- Holds three fin servos and steadies three fin shafts in the tail of an underwater vehicle, so that gears and servos can be set on the bench and go in as one. Stations count aft from the tail's front face.
- Tail: bores of 97 mm at stations 0 to 24 and 76 mm at 71 to 102; it can take M3 threads and a 3 mm dowel on a 103 mm circle in its front face. The tube ahead has a 112.6 mm bore.
- Fin shafts: radial, at station 81, 120° apart; 5 mm ends reach in to 9 mm from the axis. Each carries a gear with a 13 mm hub, whose inner face lies at 18.5 mm. A cross screw goes into the hub from ahead, 25 mm from the axis.
- Servos: 35 x 15 mm, screwed by their ears, outputs parallel to the shafts and 20 mm from them.
- Three 3 mm motor leads pass along the axis.
- Loads: 90 N on a shaft's end; 1 N m from each servo. Dry.
- 100 a year.

Three servo pockets, three bearings and a cable way, all at angles to each other, would take many set-ups on a mill. Sintered PA12 makes them in one piece, and at 100 a year needs no mould.

Each servo lies ahead of its shaft and to one side, 13.4 and 14.9 mm, which makes up the 20 mm between gears and leaves a way in for the shaft's cross screw. The pockets have 2 mm side walls and 0.2 mm of play all round.

The shaft ends run in bores reamed to 5 mm, since a sintered hole isn't true enough. They are sintered at 4.6 mm: a sintered hole can come out 0.3 mm too wide, which at 5 mm would leave the reamer nothing to cut, and at 4.6 mm still leaves it 0.1 mm. Over 7.4 mm of length the 90 N press with 2.4 MPa. A shallow socket above each bore holds the gear's hub until the shaft comes in.

Three legs pilot in the 97 mm bore and end in feet 5 mm thick, each with a screw; one dowel sets the angle. Three arms pilot in the 76 mm bore behind the shafts, so the core is held on both sides of them. An 11 mm tube along the axis keeps the motor leads off the gears.

The part in FreeCAD (millimetres):

```python
"""Servo core. Holds servos, gears and the shafts' inner bearings, so that the drives are timed on the bench. Origin on the tail's axis, in the face that lies on the tail's front face, which is the end of its spigot; X runs aft. FIN_X and SERVO_X count from the front of the tube ahead, 500 mm before that face."""

import math
import FreeCAD as App
import Part
from FreeCAD import Vector

TUBE_L = 526
SPIGOT_L = 26
TAIL_BORE = 97
TAIL_PCD = 103
CLEAR = {2: 2.2, 2.5: 2.7, 3: 3.4, 4: 4.5}  # clearance holes
CORE_BORE = 76  # pilots the servo core
DOWEL_D = 3
CORE_DOWEL_Y = 8
FIN_X = 581
FIN_ANGLES = (0, 120, 240)
DRIVE_R = (18.5, 30.5)
JOURNAL_D = 5  # of the bores once reamed
REAM_STOCK = 0.4  # on the diameter: a sintered hole can come out 0.3 too wide
END_PLAY = 0.3
MODULE = 0.8
LEADER_TEETH = 20
FOLLOWER_TEETH = 30
GEAR_HUB_D, GEAR_SOCKET = 13, 3  # the follower's hub stands in a socket of the core
GEAR_CENTRES, MESH_ANGLE = MODULE * (LEADER_TEETH + FOLLOWER_TEETH) / 2, 48  # each servo lies beside its shaft's plane, and leaves a way to the cross screw
SERVO_L = 35
SERVO_W = 15
SERVO_NOSE = 8
SERVO_DOWN = 19.4
EAR_R = 23
EAR_L = 6
EAR_HOLES = (SERVO_NOSE + EAR_L / 2, SERVO_NOSE - SERVO_L - EAR_L / 2)
CORE_WALL, CORE_PLAY, CORE_WAY, CORE_FOOT_T, CORE_LEG_W, CORE_ARM = 2, 0.2, 11, 5, 8, (90, 6)  # the pilot arms: from the feet, and how long
PLATE_X = TUBE_L - SPIGOT_L  # the face that the core's feet lie on
ROOM_D = 110.4
FORE, AFT = Vector(-1, 0, 0), Vector(1, 0, 0)
sin, cos = (lambda a, f=f: f(math.radians(a)) for f in (math.sin, math.cos))


def plate(corners, y, thickness):
    """A plate with its outline in XZ, its middle plane at y."""
    points = [Vector(x, y - thickness / 2, z) for x, z in corners]
    return Part.Face(Part.makePolygon(points + points[:1])).extrude(Vector(0, thickness, 0))


def box(length, width, height, x, y, z):
    """A box that stands on the centre of its base."""
    return Part.makeBox(length, width, height, Vector(x - length / 2, y - width / 2, z))


def thirds(shape, start=0):
    """The shape at each fin's angle, counted from start."""
    return [shape.rotated(Vector(0, 0, 0), AFT, start + a) for a in FIN_ANGLES]


SERVO_X, SERVO_Y = FIN_X - GEAR_CENTRES * cos(MESH_ANGLE), GEAR_CENTRES * sin(MESH_ANGLE)
on_tail_pcd = lambda y: Vector(0, y, math.sqrt((TAIL_PCD / 2) ** 2 - y ** 2))
CORE_SCREWS = [App.Rotation(AFT, a).multVec(on_tail_pcd(SERVO_Y)) for a in FIN_ANGLES]  # about the end of the tail's spigot
CORE_DOWEL = on_tail_pcd(CORE_DOWEL_Y)
CORE_SOCKET_R = DRIVE_R[0] - END_PLAY  # floor of the follower's socket

servo_x, fin_x, (arm_x, arm_l) = SERVO_X - PLATE_X, FIN_X - PLATE_X, CORE_ARM
middle, floor = servo_x + SERVO_NOSE - SERVO_L / 2, EAR_R - SERVO_DOWN - CORE_PLAY
front, pilot, arm = middle - SERVO_L / 2 - EAR_L - 0.5, TAIL_BORE / 2 - CORE_PLAY, CORE_BORE / 2 - CORE_PLAY

# legs, which pilot in the spigot's bore
leg = plate([(-CORE_FOOT_T, 39), (-CORE_FOOT_T, pilot), (6, pilot), (front, EAR_R), (front, EAR_R - 9), (2, 39)], SERVO_Y, CORE_LEG_W)
leg = leg.common(Part.makeCylinder(pilot, fin_x, Vector(-CORE_FOOT_T, 0, 0), AFT))
solids = thirds(leg)

# feet
foot = box(CORE_FOOT_T, CORE_LEG_W + 8, 15, -CORE_FOOT_T / 2, SERVO_Y - 3, TAIL_PCD / 2 - 3 - 15 / 2)
foot = foot.makeFillet(2, [e for e in foot.Edges if e.BoundBox.XLength > CORE_FOOT_T / 2])
foot = foot.common(Part.makeCylinder(ROOM_D / 2 + 0.5, CORE_FOOT_T, Vector(-CORE_FOOT_T, 0, 0), AFT))
solids += thirds(foot)

solids += thirds(box(2 * (middle - front), SERVO_W + 2 * (CORE_PLAY + CORE_WALL), EAR_R - floor + CORE_WALL, middle, SERVO_Y, floor - CORE_WALL))
solids.append(Part.makeCylinder(CORE_WAY / 2 + 3, arm_x + arm_l - front, Vector(front, 0, 0), AFT))
solids += thirds(Part.makeCylinder(JOURNAL_D / 2 + 3.5, CORE_SOCKET_R, Vector(fin_x, 0, 0)))
solids += thirds(Part.makeCylinder(GEAR_HUB_D / 2 + CORE_PLAY + CORE_WALL, GEAR_SOCKET + 3, Vector(fin_x, 0, CORE_SOCKET_R - 3)))

# arms, which pilot in the cone behind the shafts
pilot_arm = plate([(fin_x - 2, 0), (fin_x - 2, 8), (arm_x, arm), (arm_x + arm_l - 1.5, arm), (arm_x + arm_l, arm - 1), (arm_x + arm_l, 0)], 0, 2 * (CORE_WALL + 0.5))
solids += thirds(pilot_arm, 60)

core = solids[0].multiFuse(solids[1:]).removeSplitter()

cuts = thirds(box(SERVO_L + 2 * CORE_PLAY, SERVO_W + 2 * CORE_PLAY, EAR_R, middle, SERVO_Y, floor))
cuts += thirds(box(2 * EAR_L + 2, SERVO_W - 3, 8, front, SERVO_Y, floor))  # way for the servo's plug and lead
for x in EAR_HOLES:
    cuts += thirds(Part.makeCylinder(0.9, 9, Vector(servo_x + x, SERVO_Y, EAR_R - 9)))  # pilot holes of the ear screws
cuts += thirds(Part.makeCylinder(GEAR_HUB_D / 2 + CORE_PLAY, GEAR_HUB_D, Vector(fin_x, 0, CORE_SOCKET_R)))
cuts += thirds(Part.makeCylinder((JOURNAL_D - REAM_STOCK) / 2, CORE_SOCKET_R, Vector(fin_x, 0, 0)))  # reamed to JOURNAL_D after sintering
cuts += thirds(Part.makeCone(JOURNAL_D / 2, JOURNAL_D / 2 + 0.6, 0.6, Vector(fin_x, 0, CORE_SOCKET_R - 0.6)))
cuts.append(Part.makeCylinder(CORE_WAY / 2, fin_x, Vector(front, 0, 0), AFT))  # keeps the motor's leads off the gears
cuts += [Part.makeCylinder(CLEAR[3] / 2, CORE_FOOT_T, place, FORE) for place in CORE_SCREWS]
cuts.append(Part.makeCylinder(DOWEL_D / 2 + 0.1, CORE_FOOT_T, CORE_DOWEL, FORE))

result = core.cut(cuts).removeSplitter()
Part.show(result)
```
